The top window of a small portable clock lies in an oval seat in the case. The seat is 55.4 x 66.4 mm (end arcs R24.2, side arcs R37.5) and 1.8 mm deep below the plate that closes it. The opening under the seat is 50.6 x 61.6 mm (R21.8 and R35.1) on the same centre. The glass has a flange of 55 x 66 mm, 1.4 mm thick, which must bear up against the closing plate.

Design what fills the remaining 0.4 mm and keeps the glass from rattling. The glass weighs about 35 g, and a jolt of twice its weight is 0.7 N. Nothing may reach into the opening. Dry rooms, 300 a year.

The gap is 0.4 mm all round, and glass against bare metal would rattle or chip. A soft ring takes up the scatter of seat and flange and spreads the pressure. I cut it from 0.5 mm felt, so closing the plate squeezes it by 0.1 mm, a fifth of its thickness.

The outer edge follows the flange at 55 x 66 mm, which leaves 0.2 mm to the seat's wall on every side, so it drops in without buckling. The inner edge stands back from the opening by 0.3 mm all round, at 51.2 x 62.2 mm. The ring can lie 0.2 mm off centre, and an edge flush with the opening would then reach 0.2 mm into it; set back, it stays 0.1 mm clear at worst. The band under the flange is 1.9 mm wide. It is a flat outline with no holes, and it needs no glue because the seat locates it.

CAD program (CadQuery, mm):

```python
"""Glass felt."""

from math import atan2, cos, degrees, radians, sin
import cadquery as cq


def polar(centre, radius, angle):
    return (centre[0] + radius * cos(radians(angle)), centre[1] + radius * sin(radians(angle)))


def bearing(a, b):
    return degrees(atan2(b[1] - a[1], b[0] - a[0]))


OVAL = (53, 64)
OVAL_END_R = 23
OVAL_LAP = 1.2
FELT_T = 0.5
FELT_BACK = 0.3  # inner edge behind the opening's: 0.2 for play in the seat, 0.1 clear


def oval(grow=0):
    """The four-centre oval of the top glass."""
    a, b, r = OVAL[0] / 2 + grow, OVAL[1] / 2 + grow, OVAL_END_R + grow
    side = (a * a + (b - r) ** 2 - r * r) / (2 * (a - r))
    x, y = polar((a - side, 0), side, bearing((a - side, 0), (0, b - r)))
    return (
        cq.Workplane("XY")
        .moveTo(x, -y)
        .threePointArc((a, 0), (x, y))
        .threePointArc((0, b), (-x, y))
        .threePointArc((-a, 0), (-x, -y))
        .threePointArc((0, -b), (x, -y))
        .close()
    )


result = oval(OVAL_LAP - 0.2).extrude(FELT_T).cut(oval(FELT_BACK - OVAL_LAP).extrude(FELT_T))
```
